A toy boiler is supported at one end by this part, which passes through a 3.1 mm hole in the boiler's 0.8 mm brass end and enters a 3.3 mm hole in a 0.8 mm steel plate that lies against the end's outer face. The fitter pushes the boiler home along its axis without seeing the hole. Inside the boiler there is a flat 7 mm across round the hole, and beyond the plate 20 mm are free. It may carry all of a 100 N lean at that end, and must stay steam-tight at 3 bar and 120 C; 1,000 are needed a year.

A plain headed pin, turned from C360 bar, is enough: nothing has to be tightened where no spanner reaches.

The shank is 3 mm in diameter. A 100 N load shears it at 100 / 7.1 = 14 MPa. It is 5 mm long, so 4.2 mm stands out of the boiler: 0.8 mm fills the plate and the rest gives the fitter a lead. A 0.8 mm chamfer on the tip finds the hole.

The head, 6 mm across and 1.5 mm thick, sits inside the boiler on the flat. Pressure pushes it against the sheet instead of out of the hole. Silver solder seals it, with 0.1 mm on the diameter to run into.

The part in CadQuery (millimetres):

```python
"""Boiler peg."""

import cadquery as cq

STUD_D = 3
STUD_HEAD_D = 6
STUD_HEAD_H = 1.5
PEG_L = 5
PEG_POINT = 0.8

result = (
    cq.Workplane("XY")
    .circle(STUD_HEAD_D / 2)
    .extrude(-STUD_HEAD_H)
    .union(cq.Workplane("XY").circle(STUD_D / 2).extrude(PEG_L))
    .faces(">Z")
    .edges()
    .chamfer(PEG_POINT)
)
```
